This piece closes the rear, underside and front of a tracked robot's hull between two side walls 392 mm apart, whose edges run, from the hull's rear face (X) and the ground (Z), through (0, 375), (0, 72), (182, 72), (280, 164), (890, 164), (950, 252) and (950, 375). With Y from the middle, its rear takes M16 tow-ball bolts at Y ±45, Z 336, 22 mm fittings with four flats, 20 mm across, at (-132, 275), (-70, 257), (0, 235) and (132, 275), and an M12 vent at (66, 257); its front takes 16 mm lamps at (±162, 345) and M12 tow eyes at (±160, 286); its underside at Z 164 takes M8 bolts at X 440, 520, 730 and 810, Y ±164, and M8 nipples at X 440, Y ±125. It carries 42 kg of batteries and a 1.2 kN recovery pull in mud and rain, and 20 are needed a year.

The outline is one continuous line of six flats, so I fold it from one strip. Separate plates would need five more weld seams, 5 x 392 mm or nearly 2 m, all of which could leak.

The strip is 4 mm aluminium 5052-H32, which bends and welds well and stands wet grass. It is laser-cut flat, about 1.45 m long, and folded five times. One inside radius of 5 mm, more than the thickness, serves every bend, so the tool stays in the press.

All holes are cut in the flat and lie clear of the bends. The 22 mm fittings get 22.5 mm holes with flats 20.2 mm apart, so they can't turn when their nuts are tightened. The round holes have 0.5 to 1 mm of clearance, which takes up folding error. The tow ball's pull is best spread by a bar behind the wall.

CAD program (build123d, mm):

```python
"""Hull belly. Rear wall, floor, ramp, belly, chin and front plate in one folded strip."""

from build123d import *

SIDES = (-1, 1)  # right, left
CLEAR = {3: 3.4, 4: 4.5, 5: 5.5, 6: 6.6, 8: 9, 10: 11, 12: 13, 16: 17}
HULL_L, HULL_HALF = 950, 200
WALL, BEND_R = 4, 5
INSIDE = HULL_HALF - WALL
RIM_Z = 375
FLOOR_Z, BELLY_Z, CHIN_Z = 72, 164, 252
RAMP_X, BELLY_X, CHIN_X = 182, 280, 890
HULL_LINE = [(0, RIM_Z), (0, FLOOR_Z), (RAMP_X, FLOOR_Z), (BELLY_X, BELLY_Z), (CHIN_X, BELLY_Z), (HULL_L, CHIN_Z), (HULL_L, RIM_Z)]
LAMP_Y, LAMP_Z, LAMP_D = 162, 345, 16
EYE_Y = 160
EYE_Z = 286
HITCH_Y = 45
HITCH_Z = 336
ISOLATOR_AT, CHARGE_AT, RELEASE_AT, BREATHER_AT, STOP_AT = (-132, 275), (-70, 257), (0, 235), (66, 257), (132, 275)
PANEL_D = 22
PANEL_FLATS = 20
PANEL_HOLE = (22.5, 20.2)
ROAD_X = (400, 690)
BEAM_LEAD = 80
FOOT_X = 53
FOOT_Y = 178
FOOT_HOLES = [(BEAM_LEAD - FOOT_X + e * 40, -14) for e in SIDES]  # two in each foot of an axle beam bolted under the belly, ahead of and behind the beam, and clear of the batteries
BEAM_BOLTS = [(x + FOOT_X + u, s * (FOOT_Y + v)) for x in ROAD_X for s in SIDES for u, v in FOOT_HOLES]
BATTERY = (278, 175, 190)
BATTERY_X = 277
BATTERY_PLAY = 2
BULKHEAD_GAP = BATTERY[0] / 2 + BATTERY_PLAY
GAS_Y = 125
NIPPLES = [(BATTERY_X + BULKHEAD_GAP + 22, s * GAS_Y) for s in SIDES]


def turn_at(a, b, c):
    """Degrees by which the line a, b, c turns left at b."""
    return Vector(c[0] - b[0], c[1] - b[1]).get_signed_angle(Vector(b[0] - a[0], b[1] - a[1]))


def corner(sketch, point):
    return sketch.vertices().sort_by_distance((*point, 0))[0]


def bent(line, t, r):
    """The edge view of a bent sheet: one face follows the line, and the metal lies to its left."""
    points = [Vector(*p) for p in line]
    lefts = [(b - a).normalized().rotate(Axis.Z, 90) for a, b in zip(points, points[1:])]
    mitres = [lefts[0], *((a + b) / (1 + a.dot(b)) for a, b in zip(lefts, lefts[1:])), lefts[-1]]
    other = [((p + m * t).X, (p + m * t).Y) for p, m in zip(points, mitres)]
    with BuildSketch() as edge:
        Polygon(*line, *other[::-1], align=None)
        for k in range(1, len(line) - 1):
            outer, inner = (line[k], other[k]) if turn_at(*line[k - 1:k + 2]) > 0 else (other[k], line[k])
            fillet(corner(edge, outer), r + t)
            fillet(corner(edge, inner), r)
    return Plane.XZ * edge.sketch


def keyed(d=PANEL_D, flats=PANEL_FLATS):
    """The section of a panel fitting's neck, or of its hole."""
    with BuildSketch() as neck:
        Circle(d / 2)
        Rectangle(flats, flats, mode=Mode.INTERSECT)
    return neck.sketch


with BuildPart() as belly:
    extrude(bent(HULL_LINE, WALL, BEND_R), INSIDE, both=True)
    with BuildSketch(Plane.YZ.offset(HULL_L - WALL)):
        with Locations(*[(s * LAMP_Y, LAMP_Z) for s in SIDES]):
            Circle(LAMP_D / 2 + 0.25)
        with Locations(*[(s * EYE_Y, EYE_Z) for s in SIDES]):
            Circle(CLEAR[12] / 2)
    with BuildSketch(Plane.YZ):
        with Locations(*[(s * HITCH_Y, HITCH_Z) for s in SIDES]):
            Circle(CLEAR[16] / 2)
        with Locations(ISOLATOR_AT, CHARGE_AT, RELEASE_AT, STOP_AT):
            add(keyed(*PANEL_HOLE))
        with Locations(BREATHER_AT):
            Circle(6.25)
    with BuildSketch(Plane.XY.offset(BELLY_Z)):
        with Locations(*BEAM_BOLTS):
            Circle(CLEAR[8] / 2)
        with Locations(*NIPPLES):
            Circle(4.25)
    extrude(amount=WALL, mode=Mode.SUBTRACT)

result = belly.part
```
